- Plate between a hexapod's moving platform and the pedestal of its payload. It also covers the leg screws in the platform's top and carries a tilt switch. 10 a year.
- Datum: platform centre.
- Platform below: 410 mm in diameter with a 100 mm cable hole. M6 threads at X = 0 and ±44, Y = ±184, for this plate alone.
- Pedestal above: 336 × 210 mm, hollow over 250 × 120 mm. Its M6 screws pass through to the platform at X = 0, ±44 and ±88, Y = ±92.
- Two locating pins pass from platform to pedestal at (143, 0) and (−143, 42). Their collars are 12 mm in diameter, stand 7 mm high and must not touch the pedestal.
- Tilt switch: four M4 screws at X = −109 and −73, Y = ±25, inside the pedestal.
- It carries 150 kg, tilting, and must not rock.

The plate only has to be flat, parallel and thicker than the pin collars. It is laser-cut from 8 mm S235 and ground by 0.2 mm on each face. The finished 7.6 mm keeps the 7 mm collars 0.6 mm below the pedestal, so the load rests on the ground faces.

The outline copies the platform, 410 mm across with a 100 mm hole, and so covers every leg screw while cables still pass.

The pins locate the pedestal directly on the platform. The plate therefore clears their collars with 12.5 mm holes and adds no error of its own. All sixteen M6 holes are 6.6 mm clearance: six hold the plate, and ten let the pedestal's screws through. The tilt switch gets M4 threads through the full thickness, more than ten turns, and can be fitted before the pedestal covers it.

The part in OpenSCAD (millimetres):

```openscad
// Adapter. Covers the leg screws and carries the tilt switch; the platform's locating pins pass through it.

$fn = 96;

PLATFORM_D = 410;
ADAPTER_STOCK = 8;
SCREW_PITCH = 44;
ADAPTER_SCREW_Y = 184;
GROUND = 0.2;  // comes off each face; faces that bear stay bare
ADAPTER_T = ADAPTER_STOCK - 2 * GROUND;
PLATFORM_BORE = 100;
LOCATORS = [[143, 0], [-143, 42]];  // one lies aside, so that the pedestal fits one way round only
COLLAR_HOLE = 12.5;
TILT_X = -91;
TILT_SCREWS = [for (x = [-18, 18], y = [-25, 25]) [x, y]];
TILT_THREAD = 4;  // M4
PEDESTAL_SCREW_Y = 92;
ADAPTER_SCREWS = [for (k = [-1:1], y = [-ADAPTER_SCREW_Y, ADAPTER_SCREW_Y]) [k * SCREW_PITCH, y]];
PEDESTAL_SCREWS = [for (k = [-2:2], y = [-PEDESTAL_SCREW_Y, PEDESTAL_SCREW_Y]) [k * SCREW_PITCH, y]];
CLEARANCE = 6.6;  // M6
eps = 0.01;

// Round holes through the whole thickness.
module drilled(points, d) {
    for (p = points)
        translate([p[0], p[1], -eps])
            cylinder(d = d, h = ADAPTER_T + 2 * eps);
}

difference() {
    cylinder(d = PLATFORM_D, h = ADAPTER_T, $fn = 360);
    drilled([[0, 0]], PLATFORM_BORE, $fn = 180);
    drilled(concat(ADAPTER_SCREWS, PEDESTAL_SCREWS), CLEARANCE);
    drilled(LOCATORS, COLLAR_HOLE);
    translate([TILT_X, 0, 0])
        drilled(TILT_SCREWS, TILT_THREAD);
}
```
